A small self-driving racing car will hit walls at up to 2 m/s, and this is the piece that should hit first. The car weighs 1.1 kg, so it brings 2.2 J.

Positions are in mm from the ground under the car's middle, x forward. The piece sits on a tray at z 18.5 and under a plate at z 33.5. The tray's front is at x 137 and it is 98 wide. Three bosses stand between tray and plate: Ø9 at the foot at x 123.5, y ±28.5, and Ø5.6 at x 118.6, y 0, all tapering slightly upward. Behind, the steered front tyres swing forward to x 115 near y ±58, and the gearbox's pin holder ends at x 111.7.

The whole car may be 290 long, and its tail is at x −112. It should go on and come off without glue. 3,000 a year.

The energy needs soft material ahead of everything hard, so this is one block of foam, moulded to shape in a two-plate tool. It is 15 thick and just fills the space between tray and plate.

The front face is at x 142.5, which leaves 5.5 to crush before the tray's edge meets the wall. That averages 2.2 J/5.5 mm = 400 N, so the foam's grade has to be settled by tests. The face curves back to both sides, which lets the car glance off when it hits at an angle.

Wings reach out to about y ±60 and shield the inner part of each front tyre. Their rear edges stay at x 115.5 or more, clear of the turned tyres.

Three holes slip over the bosses and hold the block sideways. They match the bosses at the foot and open by 0.4 toward the top, so it lifts off without glue.

CAD program (build123d, mm):

```python
"""Bumper foam. x and y are the car's; z = 0 is the tray's top, 18.5 above the ground."""

from build123d import *

DRAFT = 0.7
CUT = Mode.SUBTRACT
SIDES = (1, -1)  # left, right
FOAM_T = 15
BUMPER_POST = (123.5, 28.5)
BUMPER_SCREW_X = 118.6


def outline(*corners):
    """A face through corners (x, y) or (x, y, radius)."""
    with BuildSketch() as sketch:
        Polygon(*[corner[:2] for corner in corners], align=None)
        for x, y, radius in (corner for corner in corners if len(corner) == 3):
            fillet(sketch.vertices().sort_by_distance((x, y, 0))[0], radius)
    return sketch.sketch.face()


def mirrored(*half):
    """A face from its corners on the side of +y."""
    return outline(*half, *[(x, -y, *rest) for x, y, *rest in half[::-1] if y])


def prism(face, start, end, plane=Plane.XY, draft=DRAFT):
    """The face extruded along the plane's normal, narrowing from start to end."""
    height = abs(end - start)
    solid = Solid.extrude(face, (0, 0, height))
    if draft:
        solid = solid.draft(solid.faces().filter_by(lambda side: side.bounding_box().size.Z > height / 2), Plane.XY, draft)
    return plane.offset(start).location * (solid if end > start else solid.mirror(Plane.XY))


def slab(face, start, end, plane=Plane.XY, mode=Mode.ADD, draft=DRAFT):
    add(prism(face, start, end, plane, draft), mode=mode)


def round_bar(d, start, end, tip=None):
    way = Vector(end) - Vector(start)
    plane = Plane(start, z_dir=way)
    return Solid.make_cylinder(d / 2, way.length, plane) if tip is None else Solid.make_cone(d / 2, tip / 2, way.length, plane)


def rod(d, start, end, tip=None, mode=Mode.ADD):
    add(round_bar(d, start, end, tip), mode=mode)


def bore(d, start, end, tip=None):
    rod(d, start, end, tip, CUT)


BUMPER_BOSSES = [(BUMPER_POST[0], s * BUMPER_POST[1]) for s in SIDES]

with BuildPart() as foam:
    slab(mirrored((111.7, 22, 3), (117, 31, 6), (115.5, 60, 5), (124, 60.5, 5), (137, 36, 60), (142.5, 14, 50)), 0, FOAM_T)
    for (x, y), d in (*[(boss, 9) for boss in BUMPER_BOSSES], ((BUMPER_SCREW_X, 0), 5.6)):
        bore(d, (x, y, 0), (x, y, FOAM_T), d + 0.4)

result = foam.part
```
